A fibre holder gives way when it touches a chip. A small compression spring sets how hard it presses, and the user must be able to trim that force with bare fingers.

Datum: the inner face of the wall that carries this part; distances run outward.
- The wall is 5.9 mm thick, with an M5 × 0.8 thread through it.
- The spring, Ø3 with a rate of 0.34 N/mm, stands on the part's tip. The tip's normal place is 1.7 mm, for 0.9 N.
- The tip must not come in past 0, or it blocks the holder's 0.8 mm of movement.
- A 1.5 mm key must pass along an axis 6 mm to one side.
- The nearest place where fingers have room is 15 to 30 mm out.
- Clean laboratory, no rust.
- 120 a year.

Fingers set the length and the spring sets the front end. The part is a one-piece screw, 27.5 mm long, turned from 303 stainless, which machines easily and needs no plating.

The first 4.1 mm carry the M5 thread. With the tip at its normal place, all of it sits in the wall. One turn moves the tip 0.8 mm and changes the force by 0.27 N, fine enough to trim 0.9 N. The flat tip is 4 mm across inside its chamfer, so the 3 mm spring stands fully on it.

Behind the thread a neck of 3.8 mm lets the threading tool run out. Then comes a plain grip, Ø7 × 21.9 mm, which ends 29 mm from the datum, where fingers reach it. At 3.5 mm radius it leaves 2.5 mm to the axis of the neighbouring key. The grip is also the stop. It starts 5.6 mm from the tip, so it lands on the wall with the tip at 0.3 mm, and a user who turns on can't block the holder. An error of 0.1 mm in the wall and as much in the screw still leave 0.1 mm to the limit at 0. With 6 mm of thread the grip would start at 7.5 mm and meet the wall only with the tip at −1.6 mm, 1.6 mm past the limit.

The part in CadQuery (millimetres):

```python
"""Preload screw. Sets the force of the touch spring, which stands on its tip.
z = 0 is the tip and z runs outward; with the tip at its normal place, the brief's datum is at z = -1.7."""

import cadquery as cq

PRELOAD_D, PRELOAD_L, PRELOAD_GRIP_D, PRELOAD_THREAD = 5, 27.5, 7, (0, 4.6)  # the grip lands on the wall with the tip still 0.3 short of the datum

r, relief, grip = PRELOAD_GRIP_D / 2, PRELOAD_THREAD[1] - 0.5, PRELOAD_THREAD[1] + 1
crest, neck = PRELOAD_D / 2, PRELOAD_D / 2 - 0.6

result = (
    cq.Workplane("XZ")
    .polyline([(0, 0), (crest - 0.5, 0), (crest, 0.5), (crest, relief), (neck, relief), (neck, grip), (r, grip), (r, PRELOAD_L - 0.5),
               (r - 0.5, PRELOAD_L), (0, PRELOAD_L)])
    .close()
    .revolve(360, (0, 0, 0), (0, 1, 0))
)
```
